When a quadcopter comes down hard, the ends of its motor mounts hit first. This piece shields them.

Datum: motor axis, x outward, z = 0 midway between the two mount plates.
- Plates: 2 mm thick, inner faces 10 mm apart. Outer corners at (21, ±22) mm, rounded 4 mm, with the edge between them hollowed 3 mm. The sides run back toward (−24.5, ±15.5) mm, hollowed 3.6 mm.
- Spacers 5 mm across and 9.85 mm long join the plates at (15.6, ±16) mm; their screws draw the plates down to that length there, so that they grip the struts.
- Motor screw heads hang between the plates, up to 12.4 mm from the axis.
- The motor overhangs the upper plate, so nothing may rise above that plate's top.
- The plates must still clamp on the arm's struts, not on this piece.
- It should stay on through a crash and add no screws.

Needed: 600 a year.

A part that is meant to be hit should give and recover, so I choose TPU. At 600 a year of one shape, a simple two-plate injection mould is reasonable.

A band about 2.5 mm thick follows the plates' outer end with 0.3 mm of play. It is drawn up to z = 7 mm, the upper plate's nominal top, and reaches 1.4 mm below the lower one. A 2.5 mm web runs inward between the plates to two 10 mm bosses, and the spacers pass through these in 5.3 mm holes. The plates therefore trap the guard without screws of its own. The bosses are 9.7 mm tall, 0.15 mm less than the spacers, so they never hold the plates apart.

The band's top is still too high. It lies 12 mm above the bosses' lower faces, but at the spacers the upper plate's top is only 9.85 + 2 = 11.85 mm above the lower plate's inner face. The band therefore stands 0.15 mm above the plate, or 0.3 mm if the guard rides up. Its top must come down by 0.3 mm, to z = 6.7 mm.

The web stops 13.5 mm from the motor axis, 1.1 mm clear of the screw heads. The mould parts at mid-web, and the walls taper 1° both ways from there.

The part in FreeCAD (millimetres):

```python
"""Tip guard. A band round the mount's outer end, with a web and two bosses that the outer spacers pass through. It tapers both ways from z = 0."""

import math
import FreeCAD as App
import Part
from FreeCAD import Vector

MOUNT_T = 2
TIP_GAP = 10
MOUNT_EDGE = [(-24.5, 15.5, 2.5, 3.6), (21, 22, 4, 0)]
MOUNT_OUTER_HOLLOW = 3
MOUNT_POSTS = [(15.6, 16), (15.6, -16), (-22.3, 0)]
POST_D = 5
GUARD_WALL, GUARD_PLAY, GUARD_FROM, GUARD_H, GUARD_EDGE = 2.5, 0.3, -4, 15.4, 0.5
GUARD_DRAFT = 1
GUARD_CORE_R, GUARD_BOSS = 13.5, 10  # the web between the plates keeps clear of the motor screws

X, Y, Z = Vector(1, 0, 0), Vector(0, 1, 0), Vector(0, 0, 1)
SLOPE = math.tan(math.radians(GUARD_DRAFT))


def prism(points, direction):
    return Part.Face(Part.makePolygon(points + points[:1])).extrude(direction)


def hollow_arc(start, end, hollow):
    """The centre and radius of an edge that bows inward, on an outline that runs anticlockwise."""
    chord = end - start
    radius = (chord.Length ** 2 / 4 + hollow ** 2) / (2 * hollow)
    outward = chord.cross(Z).normalize()
    return (start + end) * 0.5 + outward * (radius - hollow), radius


def round_mount(margin, height, slope):
    """The outer end of the mount, grown by margin at z = 0 and drawn in by slope on the way up."""
    (x0, y0, _, hollow), (x1, y1, corner_r, _) = MOUNT_EDGE
    tip, tip_r = hollow_arc(Vector(x1, -y1, 0), Vector(x1, y1, 0), MOUNT_OUTER_HOLLOW)
    side, side_r = hollow_arc(Vector(x1, y1, 0), Vector(x0, y0, 0), hollow)

    # the centre of the rounded corner, which touches both hollow edges
    span = side - tip
    d = span.Length
    span.normalize()
    along = ((tip_r + corner_r) ** 2 - (side_r + corner_r) ** 2 + d ** 2) / (2 * d)
    across = math.sqrt((tip_r + corner_r) ** 2 - along ** 2)
    corner = tip + span * along + Z.cross(span) * across

    # a prism through the arc centres, with the hollows cut out of it as cones
    side_low = Vector(side.x, -side.y, 0)
    corner_low = Vector(corner.x, -corner.y, 0)
    inset = slope * height
    body = prism([tip, corner, side, side_low, corner_low], Z * height)
    for centre, radius in ((tip, tip_r), (side, side_r), (side_low, side_r)):
        body = body.cut(Part.makeCone(radius - margin, radius - margin + inset, height, centre))

    # the rounded corners
    first = math.degrees(math.atan2(tip.y - corner.y, tip.x - corner.x))
    last = math.degrees(math.atan2(side.y - corner.y, side.x - corner.x))
    for centre, turn in ((corner, first), (corner_low, -last)):
        sector = Part.makeCone(corner_r + margin, corner_r + margin - inset, height, Vector(), Z, last - first)
        sector.Placement = App.Placement(centre, App.Rotation(Z, turn))
        body = body.fuse(sector)
    return body.removeSplitter()


def guard_half(height, boss):
    inset = SLOPE * height
    half = round_mount(GUARD_PLAY + GUARD_WALL, height, SLOPE)
    half = half.cut(prism([
        Vector(GUARD_FROM, -50, 0),
        Vector(GUARD_FROM + inset, -50, height),
        Vector(GUARD_FROM - 50, -50, height),
        Vector(GUARD_FROM - 50, -50, 0),
    ], Y * 100))
    half = half.makeChamfer(GUARD_EDGE, [e for e in half.Edges if e.CenterOfMass.z > height - 0.01])

    core = Part.makeCone(GUARD_CORE_R, GUARD_CORE_R + inset, height, Vector(), Z, 180).rotated(Vector(), Z, -90)
    core = core.fuse(prism([
        Vector(0, -GUARD_CORE_R, 0),
        Vector(0, GUARD_CORE_R, 0),
        Vector(0, GUARD_CORE_R + inset, height),
        Vector(0, -GUARD_CORE_R - inset, height),
    ], X * -GUARD_CORE_R))
    half = half.cut(core)

    pocket = round_mount(GUARD_PLAY, height, -SLOPE)
    half = half.cut(pocket.translated(Vector(0, 0, GUARD_WALL / 2)))

    for x, y in MOUNT_POSTS[:2]:
        half = half.fuse(Part.makeCone(GUARD_BOSS / 2, GUARD_BOSS / 2 - SLOPE * boss, boss, Vector(x, y, 0)))
    return half.removeSplitter()


top = MOUNT_T + TIP_GAP / 2
upper = guard_half(top, TIP_GAP / 2 - GUARD_PLAY)  # the bosses never hold the plates apart
lower = guard_half(GUARD_H - top, TIP_GAP / 2).rotated(Vector(), X, 180)
guard = upper.fuse(lower).removeSplitter()
for x, y in MOUNT_POSTS[:2]:
    guard = guard.cut(Part.makeCylinder((POST_D + GUARD_PLAY) / 2, GUARD_H, Vector(x, y, top - GUARD_H)))

result = guard
Part.show(result)
```
